A lift-off lid for an outdoor payload box, 850 x 560 mm; one per rover, five rovers a year. One person lifts it.

Datum: x rearward from the box front, z from the box's top rim. The contents stand 18 mm above the rim. The foam seal on the rim is 4 mm thick when shut and pushes up with about 490 N in all; separate angles inside the lid press on it. The box's front wall has its outer face at x = 2, and below it a sill, outer face x = 0, reaches up to z = -71. The lid must cover that wall to the sill, between corners 524 mm apart.

Four latch keepers, at x = 128 and 722 on both sides, need a face sloping at 40 degrees from level that starts at z = 16, with two M4 threads each, 17 apart along x and 12 up the slope from that lower edge. On top: a handle with M5 screws at x = 438 ± 42, and four lashing eyes at x = 137 and 790, y = ±208, with M5 screws 40 apart along x.

The lid is one sheet of 2 mm aluminium 5052, at a third of steel's weight. It is laser-cut, bent, and its corner seams are welded and ground, so no joint is left open to rain.

The keepers' 40 degree face becomes a chamfer along each whole side. Its two folds also stiffen the wide flat top between the latches, which share 490 N, about 123 N each. A 14 mm skirt below it reaches 2 mm past the top of the squeezed seal. The top is 46 mm above the rim, which leaves room over the contents for nuts and screw heads.

The front slopes at 48 degrees and then drops as an apron, 521 mm wide, that stops 1.5 mm above the sill. The rear is upright.

Clinch nuts hold the keepers and eyes, as 2 mm is too thin to tap. The handle's screws come from below through two 5.5 mm holes.

The part in CadQuery (millimetres):

```python
"""Lid."""

import math
import cadquery as cq

CLEAR = {3: 3.4, 4: 4.5, 5: 5.5, 6: 6.6, 8: 9, 10: 11, 12: 13}
CLINCH_HOLE = {3: 4.2, 4: 5.4, 5: 6.4, 6: 8.7}
SHEET = 2
BEND = 2 * SHEET
SEAM = 0.3
EDGE_BREAK = 0.3  # on the cut edges that a hand meets, where the piece is too large or thin to tumble
HALF = 280
REAR_X = 850
HULL_TOP = 438
GASKET_GAP = 2
BOX_Z = HULL_TOP + GASKET_GAP
BOX_H = 94
BOX_SILL = 23
BOX_RETURN = 18
BOX_TOP = BOX_Z + BOX_H
LID_Z, LID_LIP_Z, LID_TOP, LID_X = BOX_TOP + GASKET_GAP, 550, 580, -1
LID_SIDE_ANGLE, LID_FRONT_ANGLE = 40, 48
LID_HANDLE_X, LID_HANDLE_SPAN = 438, 84
EYE_X, EYE_OUT, EYE_SCREW = (137, 790), 208, 20
LATCH_X = (128, 722)
LATCH_SCREW_U = 8.5
KEEPER_SCREW_V = 12


def sin(angle):
    return math.sin(math.radians(angle))


def cos(angle):
    return math.cos(math.radians(angle))


def tan(angle):
    return math.tan(math.radians(angle))


def setback(angle):
    """From the sharp outside corner of a bend to the start of its radius."""
    return BEND * tan(angle / 2)


def mirrored(*points):
    """A whole outline from its half on the right of the y axis."""
    return [*points, *[(-x, y) for x, y in reversed(points)]]


def fold(plane, a, b, angle):
    """Bends the sheet on plane along its edge a to b, which has the metal on its right.
    Gives the bend and the flange's plane: its origin is the middle of the sharp corner, y runs away from the bend."""
    a, b = plane.toWorldCoords(a), plane.toWorldCoords(b)
    edge = cq.Plane((a + b) * 0.5, b - a, plane.zDir)
    bend = (
        cq.Workplane(cq.Plane(edge.origin, edge.xDir, edge.yDir))
        .moveTo(0, -SHEET / 2)
        .rect((b - a).Length, SHEET)
        .revolve(angle, (0, -BEND), (1, -BEND))
    )
    corner = cq.Plane(edge.origin + edge.yDir * setback(angle), edge.xDir, edge.zDir)
    return bend, corner.rotated((angle, 0, 0))


def break_edges(sheet, size):
    """Chamfers the outline of a sheet piece on both faces; screw holes and bend reliefs stay square."""

    def is_cut(face):
        return any(e.geomType() == "LINE" and abs(e.Length() - SHEET) < 1e-4 for e in face.Edges())

    rims = sheet.faces().filter(is_cut).edges("%LINE").vals()
    return (
        sheet.faces()
        .filter(lambda face: not is_cut(face))
        .edges("%LINE")
        .filter(lambda e: e.Length() > 10 and any(e.isSame(rim) for rim in rims))
        .chamfer(size)
    )


BOX_INNER = HALF - BOX_RETURN - 1
LID_RISE = LID_TOP - LID_LIP_Z
LID_TOP_HALF, LID_TOP_X = HALF - LID_RISE / tan(LID_SIDE_ANGLE), LID_X + LID_RISE / tan(LID_FRONT_ANGLE)
EYES = [(x, s * EYE_OUT) for s in (-1, 1) for x in EYE_X]
EYE_SCREWS = [(x + u, y) for x, y in EYES for u in (-EYE_SCREW, EYE_SCREW)]
LID_HANDLE_SCREWS = [(LID_HANDLE_X + s * LID_HANDLE_SPAN / 2, 0) for s in (-1, 1)]


def hip(e, angle, other):
    """How far the inside of one chamfer reaches past the top's corner, e down from its top edge."""
    return (e * sin(angle) + SHEET * cos(angle) - SHEET / cos(other)) / tan(other) - SEAM


def make_lid():
    """Lies on its top; z points down into the box. The corner seams are welded and ground."""
    side, front, lip = LID_SIDE_ANGLE, LID_FRONT_ANGLE, LID_LIP_Z - LID_Z
    x0, x1, half = LID_TOP_X + setback(front), REAR_X - BEND, LID_TOP_HALF - setback(side)
    start, end, last = x0 + SEAM, x1 - SEAM, REAR_X - SHEET - 0.5
    top = cq.Plane.XY()
    lid = (
        cq.Workplane(top)
        .moveTo((x0 + x1) / 2, 0)
        .rect(x1 - x0, 2 * half)
        .pushPoints(EYE_SCREWS)
        .circle(CLINCH_HOLE[5] / 2)
        .pushPoints(LID_HANDLE_SCREWS)
        .circle(CLEAR[5] / 2)
        .extrude(SHEET)
    )

    for s in (-1, 1):
        e0, e1, e2 = setback(side), LID_RISE / sin(side) - setback(90 - side), setback(90 - side)
        tip, middle = LID_TOP_X - hip(e1, side, front), (start + end) / 2
        bend, leaf = fold(top, *[(start, s * half), (end, s * half)][::s], side)
        outline = [(start, e0), (end, e0), (last, e0 + 8), (last, e1), (tip, e1)]
        screws = [(s * (x + u - middle), LID_RISE / sin(side) - KEEPER_SCREW_V)
                  for x in LATCH_X for u in (-LATCH_SCREW_U, LATCH_SCREW_U)]
        flange = (
            cq.Workplane(leaf)
            .polyline([(s * (x - middle), e) for x, e in outline])
            .close()
            .pushPoints(screws)
            .circle(CLINCH_HOLE[4] / 2)
            .extrude(SHEET)
        )
        lid = lid.union(bend).union(flange)

        bend, skirt = fold(leaf, *[(s * (tip - middle), e1), (s * (last - middle), e1)][::s], 90 - side)
        flange = cq.Workplane(skirt).moveTo(0, (e2 + lip) / 2).rect(last - tip, lip - e2).extrude(SHEET)
        lid = lid.union(bend).union(flange)

    e0, e1 = setback(front), LID_RISE / sin(front) - setback(90 - front)
    wide, apron, e2 = LID_TOP_HALF + hip(e1, front, side), LID_LIP_Z - BOX_Z - BOX_SILL - 1.5, setback(90 - front)
    bend, leaf = fold(top, (x0, SEAM - half), (x0, half - SEAM), front)
    flange = cq.Workplane(leaf).polyline(mirrored((half - SEAM, e0), (wide, e1))).close().extrude(SHEET)
    lid = lid.union(bend).union(flange)

    bend, skirt = fold(leaf, (-wide, e1), (wide, e1), 90 - front)
    flange = (
        cq.Workplane(skirt)
        .polyline(mirrored((wide, e2), (HALF, e2 + 1), (HALF, lip), (BOX_INNER - 0.5, lip), (BOX_INNER - 0.5, apron)))
        .close()
        .extrude(SHEET)
    )
    flange = flange.edges("|X").filter(lambda e: abs(e.Center().y) < BOX_INNER).edges("<Z").fillet(1)
    flange = flange.edges("|X and >Z").fillet(2)
    lid = lid.union(bend).union(flange)

    bend, rear = fold(top, (x1, half - SEAM), (x1, SEAM - half), 90)
    flange = (
        cq.Workplane(rear)
        .polyline(mirrored((half - SEAM, BEND), (LID_TOP_HALF + (BEND + 0.5) / tan(side), BEND + 0.5),
                           (HALF, LID_RISE), (HALF, LID_RISE + lip)))
        .close()
        .extrude(SHEET)
    )
    lid = lid.union(bend).union(flange)
    return break_edges(lid, EDGE_BREAK)


result = make_lid()
```
